This block joins pump, valves and bottle in a bottle-top dispenser. Heights are from the bottle's rim, radii from the pump's axis.

- Rim: flat from radius 15 to 20.5. A collar clamps the block there (recess 43.2 mm, bore 37.6 mm); it must still swivel.
- Glass cylinder: 21.7 mm foot, standing at 41. Its guard, threaded M28 × 1, also lands at 41.
- Valves, M12 × 1: intake from below, sealing at 12; discharge sideways at 29.5, sealing at radius 6.5. The 6 mm intake ball lifts against the block and mustn't stop the flow.
- Return, 5 mm tubes: sideways at 19, under the discharge; downward at radius 10.5.
- Air plug, M8 × 1: opposite, at 24, reaching radius 11.5.
- Housing: 2.1 mm rib from 5.85, bore 34.3 mm; 6.8 mm peg above the air plug, at 34.5, to radius 15.

Liquid at 1.2 bar: ethanol, dilute acids, bleach. Sterilised at 121 °C. 20,000 yearly.

PTFE resists all these reagents and is soft enough to seal on the rim and under the valves without gaskets. It can't be injection moulded, so the block is turned from rod, then drilled and milled.

A 42 mm flange, 3 mm thick, lies under the collar. The 37 mm body passes the collar's bore with 0.3 mm all round, so the block can swivel. A 2.2 mm groove takes the housing's rib.

Both valve ports end in flat floors 12 mm deep, where the valves seal. The 3.5 mm riser is 2.2 mm off centre. Its edge is thus 0.45 mm from the axis, where the lifted ball touches, and it stays open.

The cylinder's socket is 21.5 mm, 0.2 mm tight on the glass. The return sockets are 4.8 mm, also 0.2 mm tight, with conical mouths to lead the tubes in. At least 2.1 mm of PTFE remains between these sockets and the valve ports, behind the mouths. A relief below the M28 thread lets the tool run out.

The model, in OpenSCAD:

```openscad
// Valve block.

$fn = 96;

SNUG = 0.2;
BLOCK_R = 18.5;
FLANGE_R = 21;
FLANGE_H = 3;
FLOOR_H = 41;
BLOCK_H = 50;
GROOVE_R = 17;
GROOVE_H = 5.8;
GROOVE_W = 2.2;
BOSS_D = 28;
RELIEF_W = 2;
RELIEF_R = 13.3;
PORT_D = 12;
PORT_CORE = 11;
PORT_THREAD = 9;
PORT_DEPTH = 12;
DUCT = 3;
RISER_D = 3.5;
RISER_X = 2.2;
SIDE_X = 10.5;
SOCKET_D = 4.8;
SOCKET_DEPTH = 8;
LINK_DEPTH = 6;
VALVE_H = 29.5;
RETURN_H = 19;
VENT_H = 24;
SOCKET_MOUTH = 6.4;
MOUTH_ANGLE = 60;
VENT_D = 8;
VENT_CORE = 7;
VENT_THREAD = 7.5;
VENT_DEPTH = 11;
VENT_X = -9.3;
KEY_H = 34.5;
KEY_DEPTH = 4;
FOOT_D = 21.7;
MOUTH_DEPTH = SOCKET_MOUTH / 2 / tan(MOUTH_ANGLE / 2);
socket_r = (FOOT_D - SNUG) / 2;
eps = 0.01;

// A hole along +z with a flat floor, or with a 118 degree point beyond its depth.
module drill(d, depth, point = false) {
    tip = depth + (point ? d / 2 / tan(59) : 0);
    rotate_extrude()
        polygon([[0, -eps], [d / 2, -eps], [d / 2, depth], [0, tip]]);
}

module port() {
    drill(PORT_D, PORT_THREAD);
    drill(PORT_CORE, PORT_DEPTH);
}

module socket_mouth() {
    translate([0, 0, -eps])
        cylinder(h = MOUTH_DEPTH + eps, r1 = (MOUTH_DEPTH + eps) * tan(MOUTH_ANGLE / 2), r2 = 0);
}

// Places a hole in the block's side at height h, drilled towards -x.
module from_front(h) {
    translate([BLOCK_R, 0, h]) rotate([0, -90, 0]) children();
}

// Places a hole in the block's side at height h, drilled towards +x.
module from_rear(h) {
    translate([-BLOCK_R, 0, h]) rotate([0, 90, 0]) children();
}

module body() {
    rotate_extrude()
        polygon([
            [0, 0],
            [FLANGE_R, 0],
            [FLANGE_R, FLANGE_H],
            [BLOCK_R, FLANGE_H],
            [BLOCK_R, GROOVE_H],
            [GROOVE_R, GROOVE_H],
            [GROOVE_R, GROOVE_H + GROOVE_W],
            [BLOCK_R, GROOVE_H + GROOVE_W],
            [BLOCK_R, FLOOR_H],
            [RELIEF_R, FLOOR_H],
            [RELIEF_R, FLOOR_H + RELIEF_W],
            [BOSS_D / 2, FLOOR_H + RELIEF_W],
            [BOSS_D / 2, BLOCK_H - 0.7],
            [BOSS_D / 2 - 0.7, BLOCK_H],
            [socket_r + 0.5, BLOCK_H],
            [socket_r, BLOCK_H - 1],
            [socket_r, FLOOR_H],
            [0, FLOOR_H]
        ]);
}

difference() {
    body();

    port();
    from_front(VALVE_H) port();

    // The riser is off centre, so that the lifted intake ball can't cover it
    translate([RISER_X, 0, 0]) drill(RISER_D, BLOCK_H);
    from_front(VALVE_H) drill(DUCT, BLOCK_R - RISER_X, point = true);

    // Return duct
    from_front(RETURN_H) {
        drill(SOCKET_D, LINK_DEPTH);
        drill(DUCT, BLOCK_R - SIDE_X, point = true);
        socket_mouth();
    }
    translate([SIDE_X, 0, 0]) {
        drill(SOCKET_D, SOCKET_DEPTH);
        drill(DUCT, RETURN_H + 1, point = true);
        socket_mouth();
    }

    // Vent, and the hole for the housing's peg
    from_rear(VENT_H) {
        drill(VENT_D, VENT_THREAD);
        drill(VENT_CORE, VENT_DEPTH);
    }
    translate([VENT_X, 0, 0]) drill(DUCT, VENT_H, point = true);
    from_rear(KEY_H) drill(VENT_CORE, KEY_DEPTH);
}
```
